Three servo motors in the robot's forearm each drive a hexagonal shaft, and this part joins the two. All positions are from the motor's mounting face.

The motor shaft is 24 mm across, ends at 40 mm and has an 8 mm wide parallel key. A raised pilot round it is 4 mm high and stands still. The driven shaft is 17 mm across flats and starts 40 to 42 mm out. On one of the three, the flats end at 65 mm and a retaining ring follows at 66.5 mm. Shaft and part slide together at assembly, and two of the shafts keep a little end float. The hole round the part is at least 54 mm wide.

Torque peaks at 60 Nm and reverses all day; two run dry and one in oil. With three in each robot, that makes 1,200 a year.

One end has to grip a keyed shaft and the other has to let a hexagon slide, so I make a plain sleeve, 40 mm across and 60 mm long. Set 5 mm from the motor's face, it clears the pilot by 1 mm and ends at 65 mm, where the flats do.

It is turned from 42CrMo4. The keyway is slotted and the hexagon broached, from opposite ends, and both tools need somewhere to run out. A relief 32 mm across and 4 mm wide between them is larger than either form and still leaves a 4 mm wall. At 60 Nm that ring sees only about 8 MPa.

The hexagon is 17.06 mm across flats and 23 mm long. Its play lets the shaft slide in, but the flanks then work at each reversal, so the socket is induction-hardened. An M6 set screw, a quarter turn from the keyway, holds the sleeve endwise on the motor shaft.

CAD program (FreeCAD, mm):

```python
"""Coupling. z = 0 is its end at the motor, 5 mm from the motor's mounting face; z points away from the motor."""

import math
import FreeCAD as App
import Part
from FreeCAD import Vector

SHAFT = 24
KEY = 8
KEY_DEEP = 3.3  # DIN 6885: deep in the hub
SET_SCREW = 6

HEXAGON_FLATS, HEXAGON_PLAY, HEXAGON_PILOT = 17, 0.06, 17.5
D, LONG, BORE_DEEP = 40, 60, 37
RELIEF, RELIEF_WIDE = 32, 4


def polar(r, angle):
    return r * math.cos(math.radians(angle)), r * math.sin(math.radians(angle))


def hexagon(flats, z):
    return [Vector(*polar(flats / math.sqrt(3), 60 * k), z) for k in range(6)]


def coupling_profile():
    r = SHAFT / 2
    return [(r, 0.5), (r + 0.5, 0), (D / 2 - 1, 0), (D / 2, 1), (D / 2, LONG - 1), (D / 2 - 1, LONG), (11, LONG), (HEXAGON_PILOT / 2, LONG - 2.25),
            (HEXAGON_PILOT / 2, BORE_DEEP), (RELIEF / 2, BORE_DEEP), (RELIEF / 2, BORE_DEEP - RELIEF_WIDE), (r, BORE_DEEP - RELIEF_WIDE)]


points = [Vector(r, 0, z) for r, z in coupling_profile()]
coupling = Part.Face(Part.makePolygon(points + points[:1])).revolve(Vector(0, 0, 0), Vector(0, 0, 1), 360)

keyway = Part.makeBox(SHAFT / 2 + KEY_DEEP, KEY, BORE_DEEP - 1, Vector(0, -KEY / 2, 0))

corners = hexagon(HEXAGON_FLATS + HEXAGON_PLAY, BORE_DEEP - 1)
socket = Part.Face(Part.makePolygon(corners + corners[:1])).extrude(Vector(0, 0, LONG - BORE_DEEP + 1))

set_screw_hole = Part.makeCylinder(SET_SCREW / 2, D / 2 + 1, Vector(0, 0, 16), Vector(0, 1, 0))

result = coupling.cut(keyway).cut(socket).cut(set_screw_hole).removeSplitter()
Part.show(result)
```
